Each of the two thick rods that carry a wafer cassette in our loading cradle needs a mount to join it to the cradle's side block. One design should fit left and right.

Take the rod's axis as datum, with y back and z up from mid-height. The rod is 25 mm in diameter with a flat on its outer side, 12 mm from the side block's face and parallel to it. The flat has M4 threads at y 0, z ±10.5. The side block has M4 threads at y 19, z ±10.5, and its face runs from y −22 to 32. The deck is at z −22.5.

The cradle swings through 90°. Swung out, each mount holds 20 N of cassette 81 mm from mid-height and 13.5 N of cradle at 76 mm. It stands in cleanroom air at 20 to 25 °C. Quantity: 600 a year.

A plain block, 12 mm thick, fills the gap between rod and side block. It is milled from 6061-T6 flat bar in two set-ups.

The order of assembly shapes the holes. The rod is screwed on first, from the face that later lies against the side block. Those two M4 heads are 4 mm high, so they sit in counterbores 4.5 mm deep; otherwise the block couldn't seat. The other two screws go in from the rod's side, 19 mm behind its axis, where a 9 mm washer clears the 12.5 mm radius of the rod by 2 mm.

Swung out, the load tries to turn the mount on its face with 20 × 81 + 13.5 × 76 = 2,650 N mm. Screws 21 mm apart share that as 126 N each. Half of the 33.5 N weight adds 17 N to the upper one and makes it 143 N, which their clamping holds.

The block is 34 mm deep and 43 high, which keeps it 1 mm off the deck. Its holes are symmetrical about mid-height, so it fits both sides.

The part in CadQuery (millimetres):

```python
"""Rod mount. x from the face on the side block, y from 11 mm in front of the rod's axis, z from mid-height."""

import cadquery as cq

SIDES = (-1, 1)
CLEAR = {2: 2.2, 2.5: 2.9, 3: 3.4, 4: 4.5, 5: 5.5, 6: 6.6, 8: 9}
COUNTERBORE = {2.5: 5.3, 3: 6, 4: 8, 6: 11}
SIDE_Z = (-24.5, 18.5)  # from the cradle's pivot axis, 3 mm above mid-height; only the difference is used
MOUNT_W, MOUNT_Y, MOUNT_SCREW_Y, MOUNT_PITCH, ROD_SINK = 12, (2, 36), 30, 21, 4.5
THICK_Y = 11

mount = (
    cq.Workplane("YZ")
    .moveTo(sum(MOUNT_Y) / 2, 0)
    .rect(MOUNT_Y[1] - MOUNT_Y[0], SIDE_Z[1] - SIDE_Z[0])
    .extrude(-MOUNT_W)
    .pushPoints([(MOUNT_SCREW_Y, s * MOUNT_PITCH / 2) for s in SIDES])
    .hole(CLEAR[4])
    .pushPoints([(THICK_Y, s * MOUNT_PITCH / 2) for s in SIDES])
    .cboreHole(CLEAR[4], COUNTERBORE[4], ROD_SINK)
)

result = mount
```
